This closure carries three tubes and a vent into a culture flask. Datum: centre of the roof's underside, z up.

- Neck: 70 mm round thread, pitch 6.35 mm; rim at z −5.5. Below z −25 the neck flares to a 72 mm bead at z −27.
- Vent: 37 × 14.5 mm with round ends, centred, long side along x. It passes up through the roof; its flange stays below.
- Two metal tube anchors at (18, −15) and (6, 22): 12.6 mm across, with an 11.8 mm groove from z −4.2 to −5.0 and a 14 mm flange below. Their noses taper to 10.6 mm.
- A small anchor at (−5, −22): 6.6 mm, groove 5.8, flange 8, same heights.

Anchors are pushed in from inside and must stay. Liquid silicone is then poured 6.5 mm deep against the roof. Loads: 34 N lifting a full flask, and a 30 N outward tug on a large anchor. Wet gloves turn it. 20,000 a year, gamma irradiated.

Anchors that go in from inside and stay call for snaps. Each hole has four fingers, 5 mm long and 1 mm thick, with 0.35 mm barbs that drop into the anchor's groove. They are curved, so on the large holes their stretched inner corners lie 0.68 mm from the neutral axis. Bending them strains the plastic by about 3 × 0.68 × 0.35 / 4.3² = 3.9%, barely within the 4% or so that polycarbonate takes once; that needs a trial. The silicone then backs them. The anchor's flange meets the finger ends, so a 30 N tug presses on 11.7 mm² at 2.6 MPa.

The part is injection moulded. The barbs lie within the 12.7 and 6.7 mm holes, so pins through the roof can form their ledges without slides. The fingers stand off centre, so a turning core would shear them off: a fixed core forms them, and an unscrewing sleeve round it forms the thread in the 70 mm bore.

The skirt is 25.5 mm deep, and its mouth opens to 71.4 mm to clear the neck's flare. The cap is 76.5 mm across. For wet gloves it has 72 ribs, 0.7 mm deep, which still leave more than 2 mm of wall. The vent's slot has 0.15 mm of play all round.

The model, in build123d:

```python
"""Cap."""

from math import radians, tan
from build123d import *

DRAFT = 0.6
SLOPE = tan(radians(DRAFT))
UP = (Align.CENTER, Align.CENTER, Align.MIN)
THREAD_D = 70
CAP_D = 76.5
CAP_H = 28
ROOF = 2.5
RIBS, RIB_DEEP, CAP_BAND = 72, 0.7, 3
INLET, OUTLET, SAMPLE = (18, -15), (6, 22), (-5, -22)
VENT_L = 37
VENT_W = 14.5
VENT_PLAY = 0.3
TUBE, FINE_TUBE = (9.5, 6.35), (4.8, 1.6)
ANCHOR, FINE_ANCHOR = (TUBE[0], 12.6, 10.6), (FINE_TUBE[0], 6.6, 5.9)
ANCHOR_PLAY = 0.1
ANCHOR_GROOVE = 0.8
FINGERS, FINGER_ARC, FINGER_L, FINGER_T, FINGER_BARB = 4, 30, 5, 1, 0.35  # snap fingers under the roof
FINGER_LEDGE = ANCHOR_GROOVE - ANCHOR_PLAY - FINGER_L


def outline(corners):
    """A face from corners (x, y) or (x, y, radius)."""
    with BuildLine() as rim:
        FilletPolyline([c[:2] for c in corners], radius=[c[2] if len(c) > 2 else 0 for c in corners], close=True)
    face = Face(rim.wire())
    return face if face.normal_at().Z > 0 else -face


def turned(corners, arc=360):
    """A solid round z from corners (r, z) or (r, z, radius)."""
    with BuildPart() as part:
        with BuildSketch(Plane.XZ):
            add(outline(corners))
        revolve(revolution_arc=arc)
    return part.part


PORTS = [(INLET, ANCHOR), (OUTLET, ANCHOR), (SAMPLE, FINE_ANCHOR)]
SKIRT = CAP_H - ROOF


def snap_finger(foot):
    back, barb = (foot + ANCHOR_PLAY) / 2, foot / 2 - FINGER_BARB
    return turned([(back, 0), (foot / 2, FINGER_LEDGE), (barb, FINGER_LEDGE), (barb, FINGER_LEDGE - 0.3), (barb + 0.2, -FINGER_L),
                   (foot / 2 + FINGER_T, -FINGER_L), (back + FINGER_T + 0.05, 0)], FINGER_ARC)


r = CAP_D / 2
with BuildPart() as cap:
    add(turned([(0, 0), (THREAD_D / 2, 0), (THREAD_D / 2, 1 - SKIRT), (THREAD_D / 2 + 0.7, -SKIRT), (r, -SKIRT),
                (r - CAP_H * SLOPE, ROOF, 2.5), (0, ROOF)]))
    with Locations((0, 0, CAP_BAND - SKIRT)), PolarLocations(r + 1.1 - RIB_DEEP, RIBS):  # flutes between the ribs
        Cone(1.1, 1.1 + CAP_H * SLOPE, CAP_H, align=UP, mode=Mode.SUBTRACT)
    with BuildSketch():
        SlotOverall(VENT_L + VENT_PLAY, VENT_W + VENT_PLAY)
        for at, (_, foot, _) in PORTS:
            with Locations(at):
                Circle((foot + ANCHOR_PLAY) / 2)
    extrude(amount=ROOF, mode=Mode.SUBTRACT)
    for at, (_, foot, _) in PORTS:
        with Locations(at), PolarLocations(0, FINGERS, start_angle=-FINGER_ARC / 2):
            add(snap_finger(foot))

result = cap.part
```
